This piece drives a palletizing robot's upper arm from the shoulder and carries its counterweight. Datum: the reducer's output face and axis; x runs toward the link pin.

- Reducer: 80 mm pilot, eighteen M16 screws on a 250 mm circle, 17.5 kN m at peak.
- Link pin: at x = 450, pressed into a 76 mm bore. The link's boss starts 142 mm from the datum face. With the arms stretched and the full load held still, the link pulls about 85 kN along its length, 180 mm from that face.
- A journal for the lower arm's support bearing presses into a coaxial 72 mm bore.
- Counterweight, 505 kg: lies on the datum plane, with M20 threads at (650, −71), (690, −200), (858, −71) and (845, −172).
- The lower arm's foot, 376 mm across, turns 80 mm from the datum face.
- A buffer with an M10 stud must meet the lower arm's back when the arms fold. The arm's axis then stands 17° from x, toward +y; 290 mm from the shoulder its back lies 54 mm behind that axis, and its near side 102 mm from the datum face.

200 a year, outdoors-grade damp and dust.

Reducer and counterweight share one plane, so the casting has a flat back that is milled in one go. Ductile iron, sand-cast, suits a shape whose thickness changes this much.

Over the hub it is 75 mm thick, which leaves 5 mm to the turning foot. Beyond the foot it rises to 134 mm, and the pin's boss to 138 mm, so the pin is gripped over that whole length and 4 mm stay free before the link's boss.

A cheek stands up to 206 mm from the datum and carries the folding buffer on its edge. The offset link bends the crank most at the cheek's foot, so a 12 mm radius runs round it.

Pockets and grooves in the back keep the walls more even as they freeze. Their sides open toward the back by 1.2°, and the posts left round the M20 screws thicken inward by the same angle, so that a pattern or a plain core box comes away. Sides that closed in toward the back by 1.2° would hold it by up to 1.8 mm each, and straight posts would drag on it. The M20 heads are sunk 26 mm, which leaves 108 mm of iron under them and a long screw that stretches enough to stay tight.

CAD program (FreeCAD, mm):

```python
"""Crank. The reducer's output face lies at z = -240, and z points away from the reducer."""

import FreeCAD as App
import Part
from FreeCAD import Vector
from math import cos, radians, sin, tan

CRANK = 450
STOCK = 3
DRAFT = 1.2
LEAD_IN = 0.8
PITCH = {10: 1.5, 16: 2}
CLEAR = {20: 22}
HEAD_D = {20: 30}
OUTPUT_FACE = 240
CRANK_FACE = -102
REDUCER_PILOT = 80
SUPPORT_D = 70
LINK_SEAT = 76
OUT_SCREWS = (16, 250, 18)  # size, circle, count


def polar(r, angle, about=(0, 0)):
    return about[0] + r * cos(radians(angle)), about[1] + r * sin(radians(angle))


def turn(x=0, z=0):
    return App.Placement(Vector(), App.Rotation(Vector(1, 0, 0), x) * App.Rotation(Vector(0, 0, 1), z))


def up(z, at=(0, 0)):
    """A place on a face that looks along +z."""
    return App.Placement(Vector(at[0], at[1], z), App.Rotation())


def down(z, at=(0, 0)):
    return up(z, at) * turn(x=180)


def ring(place, circle, count, first=0.5):
    return [place * up(0, polar(circle / 2, 360 * (k + first) / count)) for k in range(count)]


def outline(corners):
    """A closed wire through corners (x, y) or (x, y, radius)."""
    points, edges, ends = [Vector(c[0], c[1], 0) for c in corners], [], []
    for k, corner in enumerate(corners):
        p, r = points[k], corner[2] if len(corner) > 2 else 0
        if not r:
            ends.append((p, None, p))
            continue
        a, b = (points[k - 1] - p).normalize(), (points[(k + 1) % len(points)] - p).normalize()
        half = a.getAngle(b) / 2
        middle = p + (a + b).normalize() * (r / sin(half) - r)
        ends.append((p + a * (r / tan(half)), middle, p + b * (r / tan(half))))
    for k, (start, middle, end) in enumerate(ends):
        edges.append(Part.LineSegment(ends[k - 1][2], start).toShape())
        if middle is not None:
            edges.append(Part.Arc(start, middle, end).toShape())
    return Part.Wire(edges)


def inset(corners, d):
    """Counterclockwise corners (x, y, radius), moved inward by d."""
    points, moved = [Vector(x, y, 0) for x, y, r in corners], []
    for k, (x, y, r) in enumerate(corners):
        p = points[k]
        a, b = (points[k - 1] - p).normalize(), (points[(k + 1) % len(points)] - p).normalize()
        step = d if a.cross(b).z < 0 else -d
        q = p + (a + b).normalize() * (step / sin(a.getAngle(b) / 2))
        moved.append((q.x, q.y, r - step))
    return moved


def oblong(x0, x1, y0, y1, r=0):
    return [(x0, y0, r), (x1, y0, r), (x1, y1, r), (x0, y1, r)]


def prism(corners, z0, z1):
    return Part.Face(outline(corners)).translated(Vector(0, 0, z0)).extrude(Vector(0, 0, z1 - z0))


def turned(profile):
    """A solid of revolution about z through corners (radius, z)."""
    face = Part.Face(outline(profile)).rotated(Vector(), Vector(1, 0, 0), 90)
    return face.revolve(Vector(), Vector(0, 0, 1), 360)


def slab(corners, z0, z1, edge, parting):
    """A cast plate: drafted from its parting at z0 or z1, with rounded edges at the other end."""
    end = z0 if z1 == parting else z1
    foot = outline(corners).translated(Vector(0, 0, parting))
    top = outline(inset(corners, abs(end - parting) * tan(radians(DRAFT)))).translated(Vector(0, 0, end))
    plate = Part.makeLoft([foot, top], True, True)
    return plate.makeFillet(edge, [e for e in plate.Edges if all(abs(v.Z - end) < 1e-4 for v in e.Vertexes)])


def boss(at, r, z0, z1, parting, edge=2.5):
    """A round cast boss, drafted from the parting."""
    ends = [(r - abs(z - min(max(parting, z0), z1)) * tan(radians(DRAFT)), z, edge * (z != parting)) for z in (z0, z1)]
    return turned([(0, z0), *ends, (0, z1)]).translated(Vector(at[0], at[1], 0))


def placed(tool, places):
    return [tool.transformed(place.toMatrix()) for place in places]


def faced(places, d, hole=0, height=STOCK + 1):
    return placed(turned(oblong(hole / 2, d / 2, 0, height)), places)


def flat(places, length, width, height=STOCK + 1):
    return placed(prism(oblong(-length / 2, length / 2, -width / 2, width / 2, 10), 0, height), places)


def bored(places, d, depth, mouth=0):
    """A fitted seat, with its lead-in where the metal begins: mouth below the place."""
    r = d / 2
    return placed(turned([(0, -mouth), (r + LEAD_IN, -mouth), (r, -mouth - LEAD_IN), (r, -depth), (0, -depth)]), places)


def drilled(places, d, depth):
    return placed(turned(oblong(0, d / 2, -depth, 0)), places)


def tapped(places, size, depth):
    r, core, end = size / 2, size / 2 - PITCH[size] / 2, depth + 3 * PITCH[size]
    return placed(turned([(0, 0), (r, 0), (r, -depth), (core, -depth), (core, -end), (0, -end)]), places)


def counterbored(places, size, depth, sink):
    return drilled(places, CLEAR[size], depth) + drilled(places, HEAD_D[size] + 2, sink)


FOOT_RIGHT = -160
CRANK_BACK = -OUTPUT_FACE - STOCK
WEIGHT_SCREWS, WEIGHT_GRIP = [(650, -71), (690, -200), (858, -71), (845, -172)], 108
GROOVE_FLOOR, TAIL_GROOVES = -150, [(515, 830, -71), (590, 890, -132), (628, 815, -195)]
CRANK_PLATE, CRANK_CHEEK = FOOT_RIGHT - 8, -34
CHEEK_TIP, CHEEK_SLOPE = (334, 14), 20
CHEEK_ROOT = 12  # radius at the cheek's foot, where the drive link bends the crank most
CRANK_BUFFER = up(CRANK_PLATE - 10, CHEEK_TIP) * turn(z=CHEEK_SLOPE) * turn(x=DRAFT - 90) * up(0, (-48, -102))  # on the cheek's edge; it meets the lower arm's back when the arm is folded


def crank_skin():
    body = [(60, -130, 30), (494, -86, 40), (660, -272, 40), (908, -228, 30), (934, -4, 30), (570, -8, 60), (470, 68, 60), (300, 78, 200), (60, 132, 30)]
    cheek = [(197, -104, 12), (384, -76, 12), (384, -36, 12), (*CHEEK_TIP, 20), (*polar(-146, CHEEK_SLOPE, CHEEK_TIP), 12)]
    scoop = [(222, -80, 9), (355, -58, 9), (324, -14, 9), (222, -52, 9)]

    skin = slab(body, CRANK_BACK, CRANK_FACE - 4, 16, CRANK_BACK)
    foot_room = prism([(0, CRANK_PLATE), (255, CRANK_PLATE, 60), (365, CRANK_FACE), (0, CRANK_FACE)], -300, 300)
    skin = skin.cut(foot_room.rotated(Vector(), Vector(1, 0, 0), 90))  # clears the arm's foot
    skin = skin.cut(slab([(270, 10, 5), (470, 80, 5), (470, 130, 5), (270, 130, 5)], -142, -90, 3, -90))  # and its back, when it is folded
    skin = skin.fuse(boss((0, 0), 166, CRANK_BACK, CRANK_PLATE + 3, CRANK_BACK)).removeSplitter()
    skin = skin.fuse(boss((CRANK, 0), 58, -130, CRANK_FACE + STOCK, CRANK_BACK)).removeSplitter()

    rib = slab(cheek, CRANK_PLATE - 10, CRANK_CHEEK, 8, CRANK_PLATE - 10)
    joined = skin.fuse(rib).removeSplitter()
    # the foundry's radius where the cheek meets the casting
    root = []
    for e in joined.Edges:
        middle = Part.Vertex(e.valueAt((e.FirstParameter + e.LastParameter) / 2))
        if all(s.Shells[0].distToShape(middle)[0] < 0.005 for s in (rib, skin)):
            root.append(e)
    skin = joined.makeFillet(CHEEK_ROOT, root)
    return skin.cut(slab(scoop, -52, -20, 6, -20))


def crank_room():
    """Pockets and grooves in the side that faces the counterweight keep the walls even."""
    pockets = [([(235, -78, 18), (400, -78, 18), (374, 36, 18), (235, 48, 18)], -205), ([(305, -62, 18), (393, -72, 18), (369, 30, 18), (305, 20, 18)], -160),
               ([(242, -72, 12), (362, -56, 14), (335, -12, 14), (242, -44, 12)], -112)]
    mouth = CRANK_BACK - 30  # all are drafted from here, so that they open toward the back
    room = [slab(corners, mouth, top, 5, mouth) for corners, top in pockets]
    room += [slab(oblong(x0, x1, y - 10, y + 10, 9), mouth, GROOVE_FLOOR, 5, mouth) for x0, x1, y in TAIL_GROOVES]
    posts = [boss(at, 30, mouth, 0, 0, edge=0) for at in WEIGHT_SCREWS]  # posts round the screws, 50 across at the back
    return room[0].multiFuse(room[1:]).removeSplitter().cut(posts)


JOURNAL_SEAT, JOURNAL_SINK = SUPPORT_D + 2, 18

back = flat([down(-OUTPUT_FACE, (385, -53))], 1116, 456)
pin_face = faced([up(CRANK_FACE, (CRANK, 0))], 126, hole=60, height=CRANK_CHEEK - CRANK_FACE + STOCK + 1)

reducer_pilot = bored([down(-OUTPUT_FACE)], REDUCER_PILOT, JOURNAL_SINK)
journal_seat = bored([down(-OUTPUT_FACE)], JOURNAL_SEAT, OUTPUT_FACE + CRANK_PLATE + 4, JOURNAL_SINK)
pin_seat = bored([down(-OUTPUT_FACE, (CRANK, 0))], LINK_SEAT, OUTPUT_FACE + CRANK_FACE + STOCK)
reducer_screws = tapped(ring(down(-OUTPUT_FACE), *OUT_SCREWS[1:]), OUT_SCREWS[0], 27)
buffer_stud = tapped([CRANK_BUFFER], 10, 18)
weight_screws = counterbored([up(CRANK_FACE - 4, at) for at in WEIGHT_SCREWS], 20, OUTPUT_FACE + CRANK_FACE - 4, OUTPUT_FACE + CRANK_FACE - 4 - WEIGHT_GRIP)
fixture_holes = drilled([*[up(CRANK_FACE - 4, at) for at in ((580, -71), (810, -71), (790, -195))], up(CRANK_PLATE + 8, (250, 30))], 8.5, 48)

crank = crank_skin().cut(crank_room())
crank = crank.cut(back + pin_face)
crank = crank.cut(reducer_pilot + journal_seat + pin_seat + reducer_screws + buffer_stud + weight_screws + fixture_holes)

result = crank.removeSplitter()
Part.show(result)
```
